Two legs of a small walking toy slide and rock on one fixed crosswise pin above the crankshaft. All distances are from the toy's centre plane, the same on both sides.

- Motor plates, 0.5 mm sheet: 2.1 mm holes in raised bosses whose outer faces are at 6.6.
- Legs, 0.5 mm sheet from 6.7 to 7.2, each with a slot 2.15 mm wide and 5.85 mm long. They need about 0.1 mm of side play and must not come off.
- Between the plates, a brake drum leaves 3.1 mm of radius round the pin's axis.
- Worst load: with the feet held and the spring fully wound, a leg presses on the pin with about 3 N. In walking, the legs slide about twice a second.
- It goes in from one side, after the legs are in place, and stays in for good.
- Lightly oiled, indoors. Make 20,000 a year.

Strength is no concern. Three newtons in the leg act about 0.6 mm from the middle of the boss's sheet, so a 2 mm pin sees 3 × 0.6 / 0.785 = 2.3 MPa. The diameter follows from the holes and slots, with 0.1 to 0.15 mm of play.

It has to enter from one side and hold both legs, so it has a head at one end and a shoulder at the other. The 2 mm shank is 14.6 mm long, from 7.3 on one side to 7.3 on the other, which leaves each leg 0.1 mm. The head is 4.5 mm across, more than twice the slot's width. Beyond the shoulder, a 1.5 mm tail, 1.6 mm long, takes a toothed push-on ring. The shoulder stops the ring, so it can't be pushed so far that it clamps the leg.

Heading from wire forms the head and extrudes the tail without cutting. Both ends have a small lead-in.

CAD program (CadQuery, mm):

```python
"""Guide pin. Passes through both legs and the frame. The retaining washer is pushed home against its shoulder."""

import cadquery as cq

PLATE = 0.5
LEG_X = 6.7
PLAY = 0.1
GUIDE_D, GUIDE_HEAD, GUIDE_TAIL = 2, (4.5, 0.7), (1.5, 1.6)
LEG_OUT = LEG_X + PLATE + PLAY
LEAD = 0.2

pin = (
    cq.Workplane("XY", origin=(0, 0, -LEG_OUT - GUIDE_HEAD[1]))
    .circle(GUIDE_HEAD[0] / 2)
    .extrude(GUIDE_HEAD[1])
    .faces(">Z")
    .workplane()
    .circle(GUIDE_D / 2)
    .extrude(2 * LEG_OUT)
    .faces(">Z")
    .workplane()
    .circle(GUIDE_TAIL[0] / 2)
    .extrude(GUIDE_TAIL[1])
    # a lead-in at each end
    .faces("<Z or >Z")
    .edges()
    .chamfer(LEAD)
)

result = pin
```
